- Two return springs lift the moving part of a workshop press. This part is the fixed anchor for the top of one spring.
- It spans two flat, upright steel webs that face each other 82 mm apart in the press's top beam.
- Its axis lies 6 mm above the beam's underside.
- The spring hangs from its middle by an open hook of 3.5 mm wire, with an inner radius of 6.75 mm. The hook's throat is 10 mm wide and must pass over the part when the spring is fitted.
- The pull is downward, about 120 N at rest and up to 500 N with the press fully extended, repeated at every pressing.
- It must never work loose.
- Needed: 6,000 a year.

A length of 8 mm round bar in S235, sawn to the 82 mm gap and welded at both ends before the beam is coated.

The diameter is caught between two limits. The hook's throat is 10 mm, so 8 mm leaves 2 mm for the coating and for easy hooking on. From below, strength sets the limit. Counting no help from the welds, the moment is 500 × 82 / 4 = 10,250 N·mm, which gives 204 MPa in an 8 mm bar. In a 7 mm bar it would be 304 MPa, above the yield of this steel.

A round section also suits the hook, which can swing on it without meeting an edge. There is no groove to keep the spring central, since the pull is straight down and the hook stays where it is hung.

CAD program (FreeCAD, mm):

```python
"""Spring bar."""

import FreeCAD as App
import Part
from FreeCAD import Vector

BEAM_GAP = 82
SPRING_BAR_D = 8

result = Part.makeCylinder(SPRING_BAR_D / 2, BEAM_GAP, Vector(0, 0, 0), Vector(0, 0, 1))
Part.show(result)
```
